A bundle of robot leads hangs straight down under a table and twists as the arm turns. Design what holds its lower clamp still.

Zero is the point on the bundle's axis level with the underside of a support rail. That rail runs front to back, from 20 to 60 mm to the right of the axis. Its underside has a T-slot 40 mm to the right, with a nut that has two M5 threads, 15 mm before and behind the axis.

The clamp's centre is 251 mm below zero. It is 26 mm across, so its flat side is 13 mm to the right of the axis. Its M5 screw lies 21 mm to one side of the axis, front to back.

The same leads come down 45 mm before and behind the axis, so stay within 40. Allow for a 30 N snag at the clamp. Needed: 60 a year, for a dry cabinet.

The clamp's flat side is upright and the rail's underside is level, so one strip with one bend joins them. A milled angle would waste most of its block.

The strip is 5052-H32 sheet, 3.04 mm thick, laser-cut and bent to an inside radius of 4 mm. This alloy takes the bend without cracking. The leg's face is 13 mm from the lead axis, which puts the slot screws 27 mm along the foot. Both ends run 12 mm past their holes. All three holes are 5.5 mm, for M5.

The width is 60 mm, or 30 each side of the axis. It holds the two slot screws and the offset clamp screw, and keeps clear of the passing leads.

The snag gives 30 × 251 = 7,530 N mm. At the foot's two holes the section is 49 × 3.04² / 6 = 75 mm³, so the stress is about 100 MPa, well below yield.

CAD program (CadQuery, mm):

```python
"""Lead bracket. Its foot lies under a cross rail on z = 0, and its leg carries the clip on x = 0, which is 13 mm to the right of the bundle's axis."""

import cadquery as cq

CLEAR = {2.5: 2.9, 3: 3.4, 4: 4.5, 5: 5.5, 6: 6.6, 8: 9, 10: 11}

CELL = 40  # slot pitch of the 40 series profile
LEG = 2 * CELL
TWIN_NUT = 15  # half the pitch of the two threads in the slot nut
TABLE_T = 19.05
DROP = 350
BRACKET_WIDE, BRACKET_T, BRACKET_BEND, BRACKET_EDGE = 60, 3.04, 4, 12  # carries that clip
LEAD_CLIP = (22, 26)
LEAD_CLIP_SCREW = 21
BRACKET_FOOT, BRACKET_LEG = CELL - LEAD_CLIP[1] / 2, DROP - TABLE_T - LEG  # from its corner to the screws

toe, low = BRACKET_FOOT + BRACKET_EDGE, -BRACKET_LEG - BRACKET_EDGE
side = [(0, 0), (toe, 0), (toe, -BRACKET_T), (BRACKET_T, -BRACKET_T), (BRACKET_T, low), (0, low)]

bracket = (
    cq.Workplane("XZ")
    .polyline(side)
    .close()
    .extrude(BRACKET_WIDE / 2, both=True)
    .edges("|Y")
    .edges(cq.selectors.NearestToPointSelector((BRACKET_T, 0, -BRACKET_T)))
    .fillet(BRACKET_BEND)
    .edges("|Y")
    .edges(cq.selectors.NearestToPointSelector((0, 0, 0)))
    .fillet(BRACKET_BEND + BRACKET_T)
)
bracket = (
    bracket.copyWorkplane(cq.Workplane("XY"))
    .pushPoints([(BRACKET_FOOT, -TWIN_NUT), (BRACKET_FOOT, TWIN_NUT)])
    .hole(CLEAR[5], BRACKET_T)
)
bracket = (
    bracket.copyWorkplane(cq.Workplane("YZ", origin=(BRACKET_T, 0, 0)))
    .pushPoints([(-LEAD_CLIP_SCREW, -BRACKET_LEG)])
    .hole(CLEAR[5], BRACKET_T)
)

result = bracket
```
